- Moving block of an air slide: carries the load, contains two air bores.
- Datum: centre; X along travel, load on −Z.
- Fixed rods at y ±23, z 0; each has a 10 mm piston for a 32 mm bore, seal 33 mm free; 0.7 MPa.
- Fixed plates 175 mm apart; 50 mm stroke ends 2.5 mm from each. Base at z +21, rail at y +50.
- Four covers, 34 g6 × 12, sunk 4 mm, 28 mm noses to 27 mm deep; DIN 472 rings.
- Like chambers connect; openings take R1/8 plugs.
- Load screws: M6 at 60 × 84; M8, or M6 from +Z, at x ±30.
- Both ends, y 0, z −5: flush steel pad, head 10 × 2, shank 6 × 6, 3.7 kN.
- −X end, y 44, z −11: 5 × 8 magnet, 5.5 mm spring, 5.55 × 3 ring.
- Indoors; 1,000 a year.

The plates and the stroke leave 175 − 50 − 5 = 120 mm of length. A height of 38 mm puts 3 mm of wall over each bore and keeps 2 mm clear of the base.

Two long parallel holes in a constant section suit an extrusion, and 1,000 a year pays for its die. 6063-T6 extrudes well and takes the hard anodising that the seals run on.

Behind each cover seat the bore is relieved to 33.2 mm, so that the 33 mm piston seal passes the air openings unsqueezed. A 6 mm passage, drilled from one side at x ±38, joins the two bores there. Its entry is tapped for the plug. The 28 mm noses leave 2.6 mm all round for the air.

An undercut at the foot of each seat clears the boring tool's radius, so the cover lies flat.

Each pad bears on a ring of 7 to 10 mm diameter, 40 mm². At 3.7 kN that is 93 MPa, which the alloy carries.

The model, in FreeCAD:

```python
"""Body. Origin in the middle, X along the bores. The load face is -Z."""

import math
import FreeCAD as App
import Part
from FreeCAD import Vector

# Threads: diameter, pitch, core
M6 = (6, 1, 5)
M8 = (8, 1.25, 6.8)
PORT_CORE = 8.65
PORT = (9.728, 0.907, PORT_CORE)  # ISO 7-1 Rp1/8; the R1/8 tapers in it are drawn parallel
EDGE = 0.3
LEAD_IN = 0.5
RAMP_ANGLE = 20  # ISO 3601-2 lead-in, at every edge that squeezes a seal on its way in
DRILL_POINT = 140
REAM_STOCK, REAM_ROOM = 0.2, 1  # a reamed hole is drilled this much smaller and deeper
BORE = 32  # H8; roller burnished, hard anodised and polished to Ra 0.4
ROD_PITCH = 46
BODY_L, BODY_W, BODY_H = 120, 98, 38
BODY_CORNER = 0.5
TOP_GROOVE_PITCH, TOP_GROOVE_W, TOP_GROOVE_DEPTH = 75, 3, 2
BOLT_PITCH = 60
BOLT_HEAD_D, BOLT_HEAD_DEPTH = 11, 6.5  # for ISO 4762 M6
BOLT_TAPPED = 12  # M8 from the load face
LOAD_PITCH, LOAD_TAPPED, LOAD_DRILLED = 84, 9, 11.5  # four M6 in the load face
PORT_PITCH = 76
PASSAGE_D = 6
SEAT_D, SEAT_DEPTH = 34, 16  # H7
RELIEF_D, RELIEF_DEPTH = 33.2, 27.5  # wider than the free piston seal, to beyond port and cross passage
ANODISE_ROOM = 0.03  # bores and seats are cut this much wider, and the coat brings them to size
RING_GROOVE_D, RING_GROOVE_W = 35.7, 1.6  # DIN 472 groove for a 34 bore
UNDERCUT_D, UNDERCUT_W = 34.4, RING_GROOVE_W  # at the foot of each seat: the cover lies flat on its shoulder, clear of the boring tool's radius
COVER_SUNK = 4
MAGNET_Y, MAGNET_HOLE_D, MAGNET_HOLE_DEPTH = 44, 5.2, 16.5
RETAINER_SEAT_D, RETAINER_SEAT_DEPTH = 5.5, 3
PAD_RECESS_D, PAD_HOLE_D, PAD_HOLE_DEPTH = 10.2, 6, 7
STOP_DROP = 5  # below the rods
PAD_T = 2
SLOT_DROP = 11  # below the rods
BORE_CUT_D, SEAT_CUT_D = BORE + ANODISE_ROOM, SEAT_D + ANODISE_ROOM
SEAT_MOUTH_D = SEAT_D + 2 * LEAD_IN
SIDES = (-1, 1)


def round_piece(*corners):
    """A round piece about Z, from its (radius, z) outline."""
    points = [Vector(r, 0, z) for r, z in corners]
    face = Part.Face(Part.makePolygon(points + points[:1]))
    return face.revolve(Vector(0, 0, 0), Vector(0, 0, 1), 360)


def point_length(d):
    """Length of a drill's point."""
    return d / 2 / math.tan(math.radians(DRILL_POINT / 2))


def plain_hole(d, depth, mouth=EDGE, pointed=False):
    """A hole down from z = 0 with a chamfered mouth."""
    r = d / 2
    return round_piece((0, 0), (r + mouth, 0), (r, -mouth), (r, -depth), (0, -depth - pointed * point_length(d)))


def ramp_length(wide, narrow):
    """Length of a seal's lead-in between two diameters."""
    return (wide - narrow) / 2 / math.tan(math.radians(RAMP_ANGLE))


def through_bore():
    """A bore down from z = 0 through the body, with a cover seat and a relief at each end."""
    seat_ramp = ramp_length(SEAT_MOUTH_D, SEAT_CUT_D)
    half = [
        (0, 0),
        (SEAT_MOUTH_D / 2, 0),
        (SEAT_CUT_D / 2, -seat_ramp),
        (SEAT_CUT_D / 2, -COVER_SUNK + RING_GROOVE_W),
        (RING_GROOVE_D / 2, -COVER_SUNK + RING_GROOVE_W),
        (RING_GROOVE_D / 2, -COVER_SUNK),
        (SEAT_MOUTH_D / 2, -COVER_SUNK),
        (SEAT_CUT_D / 2, -COVER_SUNK - seat_ramp),
        (SEAT_CUT_D / 2, -SEAT_DEPTH + UNDERCUT_W),
        (UNDERCUT_D / 2, -SEAT_DEPTH + UNDERCUT_W),
        (UNDERCUT_D / 2, -SEAT_DEPTH),
        (RELIEF_D / 2, -SEAT_DEPTH),
        (RELIEF_D / 2, -RELIEF_DEPTH),
        (BORE_CUT_D / 2, -RELIEF_DEPTH - ramp_length(RELIEF_D, BORE_CUT_D)),
    ]
    return round_piece(*half, *[(r, -BODY_L - z) for r, z in reversed(half)])


def tapped_hole(thread, tapped, drilled=None):
    """A tapped hole down from z = 0, and the core hole beyond it."""
    d, pitch, core = thread
    hole = plain_hole(d, tapped)
    if drilled:
        hole = hole.fuse(plain_hole(core, drilled, pointed=True)).removeSplitter()
    return hole


def reamed_hole(d, depth, mouth=EDGE):
    """A blind H7 hole down from z = 0, and its pilot beyond it."""
    pilot = plain_hole(d - REAM_STOCK, depth + REAM_ROOM, pointed=True)
    return plain_hole(d, depth, mouth).fuse(pilot).removeSplitter()


def facing(side, x, y, z):
    """A place whose Z looks along +x (side 1) or -x (side -1)."""
    return App.Placement(Vector(x, y, z), App.Rotation(Vector(0, 1, 0), 90 * side))


def sideways(side, x, y, z):
    """A place whose Z looks along +y or -y."""
    return App.Placement(Vector(x, y, z), App.Rotation(Vector(1, 0, 0), -90 * side))


def downward(x, y, z):
    return App.Placement(Vector(x, y, z), App.Rotation(Vector(1, 0, 0), 180))


def cut_at(shape, tool, place):
    """The shape less a tool put in its place."""
    return shape.cut(tool.transformed(place.toMatrix()))


def body_profile():
    """The extrusion's outline, at the -X end."""
    w, h = BODY_W / 2, BODY_H / 2
    groove_in = (TOP_GROOVE_PITCH - TOP_GROOVE_W) / 2
    groove_out = (TOP_GROOVE_PITCH + TOP_GROOVE_W) / 2
    half = [
        (w - BODY_CORNER, -h),
        (w, -h + BODY_CORNER),
        (w, h - BODY_CORNER),
        (w - BODY_CORNER, h),
        (groove_out, h),
        (groove_out, h - TOP_GROOVE_DEPTH),
        (groove_in, h - TOP_GROOVE_DEPTH),
        (groove_in, h),
    ]
    outline = half + [(-y, z) for y, z in reversed(half)]
    points = [Vector(-BODY_L / 2, y, z) for y, z in outline]
    return Part.Face(Part.makePolygon(points + points[:1]))


body = body_profile().extrude(Vector(BODY_L, 0, 0))

# Cover seats, with a lead-in before and behind the ring groove and an undercut at the shoulder; reliefs and bores
for s in SIDES:
    body = cut_at(body, through_bore(), facing(1, BODY_L / 2, s * ROD_PITCH / 2, 0))

# Side ports, tapped through the wall; each runs on as the cross passage between the bores
for e in SIDES:
    place = sideways(-1, e * PORT_PITCH / 2, -BODY_W / 2, 0)
    body = cut_at(body, tapped_hole(PORT, (BODY_W - ROD_PITCH) / 2), place)
    body = cut_at(body, plain_hole(PASSAGE_D, (BODY_W + ROD_PITCH) / 2), place)

# Holes for the load
for e in SIDES:
    x = e * BOLT_PITCH / 2
    body = cut_at(body, plain_hole(BOLT_HEAD_D, BOLT_HEAD_DEPTH), App.Placement(Vector(x, 0, BODY_H / 2), App.Rotation()))
    body = cut_at(body, tapped_hole(M8, BOLT_TAPPED, BODY_H), downward(x, 0, -BODY_H / 2))
    for s in SIDES:
        body = cut_at(body, tapped_hole(M6, LOAD_TAPPED, LOAD_DRILLED), downward(x, s * LOAD_PITCH / 2, -BODY_H / 2))

# Seats of the strike pads and the magnet
for e in SIDES:
    place = facing(e, e * (BODY_L / 2 - PAD_T), 0, -STOP_DROP)
    body = cut_at(body, Part.makeCylinder(PAD_RECESS_D / 2, PAD_T), place)
    body = cut_at(body, reamed_hole(PAD_HOLE_D, PAD_HOLE_DEPTH, LEAD_IN), place)
place = facing(-1, -BODY_L / 2, MAGNET_Y, -SLOT_DROP)
body = cut_at(body, plain_hole(MAGNET_HOLE_D, MAGNET_HOLE_DEPTH), place)
body = cut_at(body, plain_hole(RETAINER_SEAT_D, RETAINER_SEAT_DEPTH), place)

result = body.removeSplitter()
Part.show(result)
```
